When a tool arm is parked, its end block is caught by a hook on the trolley. Design the eye under the block that slips onto the hook from below.

The datum is the axis of the vertical post that turns in the block, x forward. Two M5 threads are in the block's flat underside at x = -18, y = plus and minus 22 mm. Round the axis a 24 mm bush flange, a washer and a retaining ring project 3.4 mm below that face. The post itself, 16 mm thick, runs on to 50 mm below it. The ring's ears reach a radius of 11.3 mm and turn with the post. The block's nose has a radius of 21 mm.

The hook is a 10 mm upright rod. It should pass through at x = 30, y = -9, and must be easy to find by hand. If the tool is taken off while parked, the springs lift the eye against the hook with 157 N. Indoor use, some oil. 120 a year.

Everything lies in one plane under the block, so a flat plate is enough. It is laser cut from 5 mm S355, tumbled to take off the sharp edges, and blackened.

The outline is a belt round the two screws and the eye, which puts metal only where the force runs. The eye's hole is 24 mm for a 10 mm rod, 7 mm of freedom all round except toward the post: there the rod meets the block's nose after 31.3 - 21 - 5 = 5.3 mm. That is still enough to park the arm without aiming. Its rim is 6 mm wide.

When the springs lift with 157 N, the rod may bear on the far edge of the hole, 12 mm beyond its centre. The two rims beside the hole then see 157 x 12 / (2 x 6 x 5²/6) = 38 MPa. The weakest section lies across the post's hole, where 26 mm of plate is left: 157 x 42 / (26 x 5²/6) = 61 MPa.

A 26 mm hole round the post clears the bush flange by 1 mm and the turning ears by 1.7. Because the plate is thicker than the 3.4 mm by which they project, it also shields the retaining ring from knocks. The screw holes are 5.5 mm.

CAD program (FreeCAD, mm):

```python
"""Dock ring. Origin on the post's axis."""

import math
import FreeCAD as App
import Part
from FreeCAD import Vector

SIDES = (-1, 1)
SPIGOT_D = 16
POST_BUSH = (SPIGOT_D, 18, 16, 24, 1)
DOCK_T, DOCK_EYE, DOCK_HOLE, DOCK_R = 5, (30, -9), 24, 18
DOCK_SCREWS = [(-18, 22 * side) for side in SIDES]


def sin(degrees):
    return math.sin(math.radians(degrees))


def cos(degrees):
    return math.cos(math.radians(degrees))


def belt(*wheels):
    """The outline of a belt laid anticlockwise round (x, y, radius)."""
    runs = []
    for (x0, y0, r0), (x1, y1, r1) in zip(wheels, wheels[1:] + wheels[:1]):
        heading = math.degrees(math.atan2(y1 - y0, x1 - x0) - math.asin((r1 - r0) / math.hypot(x1 - x0, y1 - y0)))
        start = Vector(x0 + r0 * sin(heading), y0 - r0 * cos(heading), 0)
        end = Vector(x1 + r1 * sin(heading), y1 - r1 * cos(heading), 0)
        runs.append((start, end, heading))
    edges = []
    for (start, end, heading), (after, _, turned), (x, y, r) in zip(runs, runs[1:] + runs[:1], wheels[1:] + wheels[:1]):
        edges.append(Part.LineSegment(start, end).toShape())
        middle = heading + (turned - heading) % 360 / 2
        edges.append(Part.Arc(end, Vector(x + r * sin(middle), y - r * cos(middle), 0), after).toShape())
    return Part.Face(Part.Wire(edges))


plate = belt((*DOCK_SCREWS[0], 8), (*DOCK_EYE, DOCK_R), (*DOCK_SCREWS[1], 8)).extrude(Vector(0, 0, DOCK_T))
holes = [
    Part.makeCylinder(POST_BUSH[3] / 2 + 1, DOCK_T + 2, Vector(0, 0, -1)),
    Part.makeCylinder(DOCK_HOLE / 2, DOCK_T + 2, Vector(*DOCK_EYE, -1)),
]
for x, y in DOCK_SCREWS:
    holes.append(Part.makeCylinder(5.5 / 2, DOCK_T + 2, Vector(x, y, -1)))

result = plate.cut(holes)
Part.show(result)
```
